- Purpose: join the two halves of a push rod in a pallet fork and trim its length, so that both forks can be set equally high.
- The halves' end faces are 52 mm apart at the middle setting. Each is 31.75 mm wide and 35.5 mm deep, and can take a tapped hole up to 26 mm wide and 40 mm deep.
- Adjustment: about 0.5 mm per turn, since a millimetre here moves the load rollers 4.7 mm. At least 1.5 mm each way, then locked.
- It is turned from below with a simple bar, with the truck assembled.
- Load: 30 kN push along a line 9 mm above the screw's axis, and up to 15 kN pull when the rollers meet a step.
- 600 a year; dirt and floor dust.

One thread of 0.5 mm pitch won't do: it has the shear area for 30 kN, but is only 0.3 mm deep, so dirt and wear would soon ruin it. Two coarser ones of the same hand do: M24 x 2 in one half and M24 x 1.5 in the other, so that a turn changes the length by the difference. Four turns each way give 2 mm.

The 108 mm length follows from that. A 14 mm collar stands in the middle. On each side come 10 mm of travel, 9 mm for a lock nut and 28 mm of engaged thread. Two crossed 8 mm holes in the 31 mm collar take the bar, so one always faces down far enough.

The offset thrust bends the screw. At the thread reliefs, 21.3 mm across, 30 kN gives 84 MPa, and its 9 mm offset another 285. So the reliefs run into the collar with a 2 mm radius, and the material is quenched and tempered 42CrMo4. It is turned from bar in two chuckings, and blackened, which leaves the threads their size.

CAD program (CadQuery, mm):

```python
"""Rod screw, upright on z about the collar's middle; in the truck it lies level. The coarser thread points to -z; a tommy bar turns the collar from the truck's underside."""

import cadquery as cq

SIDES = (-1, 1)  # the end toward -z, then that toward +z
PIN_LEAD = 1
ROD_THREAD = 24
ROD_ENGAGED = 28
ROD_NUT_H = 9
ROD_GAP = 10
ROD_COLLAR_D = 31
ROD_COLLAR_L = 14
TOMMY_D = 8
ROD_RELIEF_D, ROD_RELIEF_L, ROD_RELIEF_R = 21.3, 5, 2  # the screw lies under the line of thrust and bends, so its thread reliefs are rounded

ROD_SHANK = ROD_GAP + ROD_NUT_H + ROD_ENGAGED

screw = (
    cq.Workplane("XY")
    .cylinder(ROD_COLLAR_L + 2 * ROD_SHANK, ROD_THREAD / 2)
    .edges("%CIRCLE")
    .chamfer(PIN_LEAD)
    .union(cq.Workplane("XY").cylinder(ROD_COLLAR_L + 2 * ROD_RELIEF_R, ROD_COLLAR_D / 2))
)

# the thread reliefs run into the collar's faces
relief_x = (ROD_RELIEF_D / 2 + ROD_COLLAR_D) / 2
relief_z = (ROD_COLLAR_L + ROD_RELIEF_L) / 2
reliefs = (
    cq.Sketch()
    .push([(relief_x, side * relief_z) for side in SIDES])
    .rect(ROD_COLLAR_D - ROD_RELIEF_D / 2, ROD_RELIEF_L)
    .reset()
    .vertices()
    .fillet(ROD_RELIEF_R)
)
screw = screw.cut(cq.Workplane("XZ").placeSketch(reliefs).revolve(360, (0, 0, 0), (0, 1, 0)))

for plane in ("XZ", "YZ"):
    screw = screw.cut(cq.Workplane(plane).circle(TOMMY_D / 2).extrude(ROD_COLLAR_D, both=True))

result = screw
```
